- Reinforces the upper side of a BMX frame's top tube where it is welded to the head tube.
- Datum: the point where the top tube's centre line crosses the head tube's axis; x runs forward along the top tube.
- Top tube: 32 mm outside, 1.4 mm wall, structural steel.
- Head tube: 45 mm outside, structural steel. Measured between the top tube going back and the head tube going up, the angle is 88.5°.
- Load: a nose-first landing pushes the top tube endwise with about 13 kN, and does so many times.
- It is fitted after the two tubes are joined, and coated with the frame.
- 20,000 a year.

The 13 kN runs through a tube wall of 135 mm², 96 MPa on average, with its peak beside the weld. I lay a second skin over that place instead of thickening the whole tube.

It is a tongue of 1.5 mm S355 sheet, close to the tube's own wall so that both heat evenly in welding. It is blanked flat, rolled to the 32 mm tube to lie on it, and coped to go round the head tube. The weld that already joins the tubes fills that corner, about 3 mm along the top tube, and a cope of the head tube's own 45 mm would run into it and keep the tongue from seating. So the cope is 52 mm across, on the same axis, which leaves 3.5 mm for the bead; the tongue's end weld then fills the gap over the bead and ties the tongue to the head tube.

The tongue wraps 100° of the tube, 24.5 mm across, and adds about 44 mm² of steel, a third of the tube's section. It ends 76 mm behind the datum, some 53 mm clear of the head tube, so the load leaves it well away from the main weld. The tail is a half round, so the weld runs round it and no straight seam crosses the top of the tube.

The model, in FreeCAD:

```python
"""Gusset."""

import FreeCAD as App
import Part
from FreeCAD import Vector
from math import asin, atan2, cos, degrees, pi, radians, sin, sqrt

WHEEL_R, WHEELBASE, BRACKET_RISE = 263, 928, 47
HEAD_ANGLE, FORK_OFFSET, SEAT_ANGLE = 74, 35, 71.5
STAY_L = 347.8  # rear axle to bottom bracket, set by the bicycle's chain
HEAD_D = 45
TOP_D, TOP_AT_HEAD, TOP_AT_SEAT = 32, 409, 217
GUSSET_L = 76
GUSSET_WRAP = 100
GUSSET_T = 1.5
BEAD_ROOM = 3.5  # for the weld that already joins the tubes


def frame(origin, angle):
    return App.Placement(origin, App.Rotation(Vector(0, 1, 0), angle))


def spot(place, x=0, y=0, z=0):
    return place.multVec(Vector(x, y, z))


STAY_ANGLE = degrees(asin(BRACKET_RISE / STAY_L))
CHAIN_STAYS = frame(Vector(0, 0, WHEEL_R), -STAY_ANGLE)
BRACKET = spot(CHAIN_STAYS, STAY_L)
STEER = frame(Vector(WHEELBASE, 0, WHEEL_R), HEAD_ANGLE - 90) * App.Placement(
    Vector(-FORK_OFFSET, 0, 0), App.Rotation()
)
SEAT = frame(BRACKET, SEAT_ANGLE - 90)
CLUSTER = spot(SEAT, z=TOP_AT_SEAT)
TOP_END = spot(STEER, z=TOP_AT_HEAD)

# the head end of the top tube, x along the tube
place = frame(TOP_END, -degrees(atan2(TOP_END.z - CLUSTER.z, TOP_END.x - CLUSTER.x)))
d = TOP_D
length = GUSSET_L
end_r = d * sin(radians(GUSSET_WRAP / 2)) / 2


def outline(z):
    """The round end and the corners of the plan, cast from the tube's axis to height z."""
    angles = [pi * i / 48 for i in range(-24, 25)]
    points = []
    for a in angles:
        y = end_r * sin(a)
        points.append(Vector(end_r - length - end_r * cos(a), y * z / sqrt((d / 2) ** 2 - y**2), z))
    curve = Part.BSplineCurve()
    curve.interpolate(Points=points, Parameters=angles)
    first, last = points[0], points[-1]
    corners = [first, Vector(0, first.y, z), Vector(0, last.y, z), last]
    return curve.toShape(), corners


# a wedge with every side square to the tube's skin
low, low_corners = outline(d / 4)
high, high_corners = outline(d)
faces = [Part.makeRuledSurface(low, high)]
for edge, corners in ((low, low_corners), (high, high_corners)):
    faces.append(Part.Face(Part.Wire([edge] + Part.makePolygon(corners).Edges)))
for i in range(3):
    a, b = low_corners[i], low_corners[i + 1]
    c, e = high_corners[i + 1], high_corners[i]
    faces.append(Part.Face(Part.makePolygon([a, b, c, e, a])))
plan = Part.Solid(Part.Shell(faces))

# upper half of a sleeve on the tube
x, r = 1.5 * length, d / 2
section = Part.makePolygon([
    Vector(-x, r, 0),
    Vector(x, r, 0),
    Vector(x, r + GUSSET_T, 0),
    Vector(-x, r + GUSSET_T, 0),
    Vector(-x, r, 0),
])
skin = Part.Face(section).revolve(Vector(0, 0, 0), Vector(1, 0, 0), 180)
tongue = skin.common(plan)

# cope round the head tube, clear of the bead
cope = Part.makeCylinder(HEAD_D / 2 + BEAD_ROOM, 1200, Vector(0, 0, -600))
cope.Placement = place.inverse() * STEER
result = tongue.cut(cope)
Part.show(result)
```
